On top of a 20 mm aluminium pole goes a bought satellite antenna, and the two don't fit each other. Please design the adapter. The pole's upper end has an M20 x 1.5 outside thread, 45 mm long, and a 12 mm bore. The antenna, 92 mm across and 24 mm high, has a 5/8 inch x 11 threaded socket in its aluminium base, 17 mm deep. Two coaxial leads of 1.8 mm, 4 mm apart, run from the pole into the antenna along the axis.

Branches may push the antenna sideways with 200 N. Sun, rain, -10 to 60 °C. We build 100 a year.

A socket below and a stud above, on one axis with a hole through it, is a lathe job. I turn it from black acetal bar, which ages less in the sun than white, cuts clean threads, takes up no water to speak of and doesn't seize in aluminium. A mould wouldn't pay at this number.

The body is 32 mm across and 54 long. The pole goes 44 mm in, with 6 mm of wall round its thread above the taper, so a sideways push is spread over two pole diameters. The lower end tapers to 24 mm.

The stud is the weak place. It is 15 mm long, to stay off the bottom of the antenna's socket, and its relief groove leaves 12.8 mm round an 8 mm bore. With 200 N at the antenna's top edge, 24 mm up, it sees 4.8 N m and about 27.5 MPa. Acetal bears some 65 MPa at room temperature but only about 45 at 60 °C, so on a hot day that is six tenths of what it bears. The sum leaves out the groove's corners, and acetal cracks from sharp corners, so both corners at the groove's root have a 0.4 mm radius. A much bigger one would hold the antenna's base off the shoulder. Even rounded, the corners raise the stress about two and a half times, to some 69 MPa, which is too much for a stud that bends alone. So the antenna must be screwed down until its base sits firmly on the 32 mm shoulder. It then tips about the shoulder's rim, 16 mm from the axis, and the 4.8 N m mostly pull the stud, with 300 N or about 4 MPa; even the corners then see less than 20 MPa. The 8 mm bore passes both leads side by side.

The model, in FreeCAD:

```python
"""Antenna neck."""

import FreeCAD as App
import Part
from FreeCAD import Vector

MAST_D = 20
NECK_D, NECK_L, NECK_TIP_D, NECK_TAPER = 32, 54, 24, 14
NECK_SOCKET, NECK_BORE, RELIEF_W, RELIEF_D = 44, 8, 4, 20.6
STUD_D = 15.875
STUD_L = 15
STUD_RELIEF_D = 12.8
STUD_ROOT_R = 0.4  # acetal cracks from sharp corners


def disc(d, z0, z1):
    return Part.makeCylinder(d / 2, z1 - z0, Vector(0, 0, z0))


def half_section(*points):
    corners = [Vector(x, 0, z) for x, z in points]
    return Part.Face(Part.makePolygon(corners + corners[:1]))


tip = NECK_L + STUD_L
section = half_section((0, 0), (NECK_TIP_D / 2, 0), (NECK_D / 2, NECK_TAPER), (NECK_D / 2, NECK_L), (STUD_RELIEF_D / 2, NECK_L), (STUD_RELIEF_D / 2, NECK_L + RELIEF_W),
                       (STUD_D / 2, NECK_L + RELIEF_W), (STUD_D / 2, tip - 1.5), (STUD_D / 2 - 1.5, tip), (0, tip))
neck = section.revolve(Vector(0, 0, 0), Vector(0, 0, 1), 360)
neck = neck.makeFillet(STUD_ROOT_R, [e for e in neck.Edges if isinstance(e.Curve, Part.Circle) and abs(e.Curve.Radius - STUD_RELIEF_D / 2) < 0.01])
neck = neck.cut(disc(NECK_BORE, 0, tip))
neck = neck.cut(disc(MAST_D, 0, NECK_SOCKET))
neck = neck.cut(disc(RELIEF_D, NECK_SOCKET - RELIEF_W, NECK_SOCKET))

result = neck.removeSplitter()
Part.show(result)
```
